A small quadcopter of 0.94 kg stands on four of these, one below each motor. The datum is the underside of the frame plate, on the motor's axis.

- Four M3 x 12 screws come from below on a 16 mm circle, at 45 degrees to the arm. They pass this part and the 4 mm plate and enter the motor by 2.5 mm.
- Each screw has a washer, 6 mm across and 0.5 mm thick, and a brass sleeve, 4.5 mm across and 5 mm long, which takes the clamping force.
- The lowest thing on the craft hangs 58.7 mm below the datum and must stay at least 7 mm off the floor.
- Worst landing: 100 N on one leg, with 50 N sideways at its tip.
- Indoor use on hard floors.
- 20 a year.

The hanging parts and their 7 mm of air make the leg 66 mm long. I print it in PETG, standing on its collar, so the ribs taper upward and need no support.

The collar is 30 mm across and 11 mm high. Its floor is 5 mm thick, the length of the brass sleeves, so the screws clamp on metal and the plastic can't creep loose. Counterbores of 6.2 mm take washers and heads.

Below the collar a cross of 5 mm ribs tapers from 28 to 15 mm. One pair of ribs lies along the arm, which puts the screws in the open quarters, where a key reaches them.

The sideways 50 N acts 55 mm below the collar. Over a modulus of 670 mm³ that gives 4 MPa across the layers, which PETG bears. The tip is rounded by 2 mm.

CAD program (CadQuery, mm):

```python
"""Leg. Hangs from z = 0; one pair of ribs lies along the arm."""

import cadquery as cq

LEAD_IN = 0.4
LEG_H, LEG_TIP_D, LEG_TIP_R = 66, 15, 2
COLLAR_D, COLLAR_H = 30, 11
RIB_D, RIB_T, RIB_ROOT_R = 28, 5, 1.5
COLLAR_FLOOR, COLLAR_BORE = 5, 6.2  # counterbores for the motor screws
LIMITER_D, LIMITER_PLAY = 4.5, 0.2  # sleeves through the collar's floor, so that the motor screws clamp on metal
MOTOR_PCD = 16

cone = (
    cq.Workplane("XZ")
    .polyline([(0, -LEG_H), (LEG_TIP_D / 2, -LEG_H), (RIB_D / 2, -COLLAR_H), (0, -COLLAR_H)])
    .close()
    .revolve(360, (0, 0), (0, 1))
    .faces("<Z")
    .edges()
    .fillet(LEG_TIP_R)
)

cross = (
    cq.Workplane("XY")
    .rect(COLLAR_D, RIB_T)
    .extrude(-LEG_H)
    .union(cq.Workplane("XY").rect(RIB_T, COLLAR_D).extrude(-LEG_H))
    .edges("|Z")
    .edges(cq.selectors.BoxSelector((-RIB_T, -RIB_T, -LEG_H), (RIB_T, RIB_T, 0)))
    .fillet(RIB_ROOT_R)
)

collar = (
    cq.Workplane("XY")
    .circle(COLLAR_D / 2)
    .extrude(-COLLAR_H)
    .faces("<Z")
    .edges()
    .chamfer(LEAD_IN)
    .faces("<Z")
    .workplane()
    .polarArray(MOTOR_PCD / 2, 45, 360, 4)
    .cboreHole(LIMITER_D + LIMITER_PLAY, COLLAR_BORE, COLLAR_H - COLLAR_FLOOR)
    .faces(">Z")
    .edges()
    .chamfer(LEAD_IN)
)

result = cone.intersect(cross).union(collar)
```
